- Holds a small camera pointing straight up at a mirror, on a disc at the top of a robot.
- Datum: the disc's centre, on its top face, which is also the camera's axis.
- Camera: barrel 18 mm in diameter and 32 mm long, its lower end 16 mm above the disc; the lens stands 5 mm higher still.
- Its 3 mm lead leaves from the lower end and must run out to the rear, close to the disc. The lead has a moulded plug, 16 mm wide and 9 mm thick, that cannot be removed.
- The disc is 4 mm acrylic, open to tools from below.
- Neighbours: a sensor box starts 47 mm behind the axis, tubes stand 48 mm to each side, and the mirror hangs 75 mm above the disc.
- The robot gets knocked, and the camera must not shift.
- Five a year.

The plug is the difficulty: at 18.4 mm across its corners, it will not pass through a hole small enough to leave a ledge under the barrel. So the seat has a 4 mm slit down one side over its whole height. The lead is laid in sideways, then the barrel goes down into its bore. The plug will not pass the channel either, so the lead is laid in that from below, before the seat is screwed to the disc.

The bore is 18.3 mm, which leaves room for glue, and holds 30 mm of the barrel's length. A ledge at 16 mm sets the height. Below it, a 14 mm hole opens into a channel 7 mm wide and 12 mm high that takes the lead out to the rear.

Slit, channel and stepped bore meet inside one small block, which is simple to print in nylon powder and awkward to machine.

The block is 26 mm wide and 46 mm high at the camera. Behind it a sloping tail runs back 44 mm, short of the sensor. Two 2.3 mm pilot holes in the tail, 11 mm deep and on either side of the channel, take tapping screws from below the disc.

The model, in FreeCAD:

```python
"""Camera seat."""

import math

import FreeCAD as App
import Part
from FreeCAD import Vector

SEAT_SIDE, SEAT_W = [(11, 0), (12, 30), (12, 46), (-8, 46), (-44, 27), (-39, 20), (-39, 0)], 26
SEAT_SCREWS, SEAT_PILOT, SEAT_LEAD, SEAT_SLIT = [(-28, -8), (-16, 8)], 2.3, 7, 4
EYE_D, EYE_L, EYE_Z = 18, 32, 16  # the upward camera


def rounded_side(points, radius):
    """Side face with its corners rounded, except those on the ground."""
    corners = []
    for i, p in enumerate(points):
        if p.z <= 1:
            corners.append([p])
            continue
        u = (points[i - 1] - p).normalize()
        v = (points[(i + 1) % len(points)] - p).normalize()
        half = u.getAngle(v) / 2
        w = (u + v).normalize()
        start = p + u * (radius / math.tan(half))
        middle = p + w * (radius / math.sin(half) - radius)
        end = p + v * (radius / math.tan(half))
        corners.append([start, middle, end])
    edges = []
    for i, corner in enumerate(corners):
        edges.append(Part.LineSegment(corners[i - 1][-1], corner[0]).toShape())
        if len(corner) == 3:
            edges.append(Part.Arc(*corner).toShape())
    return Part.Face(Part.Wire(edges))


side = rounded_side([Vector(x, -SEAT_W / 2, z) for x, z in SEAT_SIDE], 2)
seat = side.extrude(Vector(0, SEAT_W, 0))
seat = seat.cut(Part.makeCylinder(EYE_D / 2 + 0.15, EYE_L, Vector(0, 0, EYE_Z)))
seat = seat.cut(Part.makeCylinder(SEAT_LEAD, EYE_Z))
seat = seat.cut(Part.makeBox(60, SEAT_LEAD, EYE_Z - 4, Vector(-60, -SEAT_LEAD / 2, 0)))  # way of the camera's lead
seat = seat.cut(Part.makeBox(SEAT_SLIT, SEAT_W, EYE_Z + EYE_L, Vector(-SEAT_SLIT / 2, 0, 0)))  # the lead is laid in here; its plug stays outside
for x, y in SEAT_SCREWS:
    seat = seat.cut(Part.makeCylinder(SEAT_PILOT / 2, 11, Vector(x, y, 0)))

result = seat.removeSplitter()
Part.show(result)
```
